The control panel of a bedside device is a powder-coated aluminium plate, 80 x 31 mm with 4.5 mm corners, whose four countersunk screws at 34.5 mm either side of the middle, 5.5 and 25.5 mm above the lower edge, need covering. Through the cover pass, by distance right of the middle and height, two 11 mm keys at 13 and 27 mm, 15.1 high; a 6 x 12 mm upright rocker at -4, 15.1 high; a supply plug that needs an 11 mm hole at -20, 17.6 high; and two 3 mm lamps at -30.5, 13.6 and 18.6 high. It is wiped with disinfectant daily, and 300 are used a year.

The screw heads are dirt traps, so a self-adhesive film covers the whole face. PET resists wiping and common disinfectants. At 0.5 mm it is stiff enough to bridge the screw recesses without showing them.

The outline stays 0.8 mm inside the plate's edge all round, with 3.7 mm corners, so a cloth does not catch and lift it.

Keys and rocker get 0.3 mm of clearance on each side, so they cannot drag on the film. Both lamps share one slot 3.6 mm wide, as two separate holes would leave a strip under 2 mm between them. The narrowest strip left is 2.4 mm, between the keys.

The film is cut flat by laser, which needs no die for 300 a year. It goes on last and has to be replaced when the panel is opened.

CAD program (CadQuery, mm):

```python
"""Front overlay."""

import cadquery as cq

BOARD_T = 1.6
BOX_W = 80
BOX_H = 31
BOX_CORNER = 4.5
MAIN_BOARD_Z = 9.5
OVERLAY_T = 0.5
OVERLAY_INSET = 0.8
BOARD_TOP_Z, PANEL_UP = MAIN_BOARD_Z + BOARD_T, 4  # the keys' axis above the board
PANEL_Z = BOARD_TOP_Z + PANEL_UP
KEY_X, KEY_D, ROCKER_X, ROCKER, LAMP_X, LAMP_PITCH = (13, 27), 11, -4, (6, 12), -30.5, 5
INLET_X, INLET_D, SOCKET_UP = -20, 11, 6.5  # the inlet takes the body of a 5.5 x 2.1 plug

LAMP_Z = (PANEL_Z - 1.5, PANEL_Z - 1.5 + LAMP_PITCH)

front_openings = (
    cq.Workplane("XZ")
    .pushPoints([(x, PANEL_Z) for x in KEY_X])
    .circle((KEY_D + 0.6) / 2)
    .moveTo(ROCKER_X, PANEL_Z)
    .rect(ROCKER[0] + 0.6, ROCKER[1] + 0.6)
    .moveTo(INLET_X, BOARD_TOP_Z + SOCKET_UP)
    .circle(INLET_D / 2)
    .moveTo(LAMP_X, sum(LAMP_Z) / 2)
    .slot2D(LAMP_PITCH + 3.6, 3.6, 90)
    .extrude(OVERLAY_T)
)

result = (
    cq.Workplane("XZ", origin=(0, 0, BOX_H / 2))
    .rect(BOX_W - 2 * OVERLAY_INSET, BOX_H - 2 * OVERLAY_INSET)
    .extrude(OVERLAY_T)
    .edges("|Y")
    .fillet(BOX_CORNER - OVERLAY_INSET)
    .cut(front_openings)
)
```
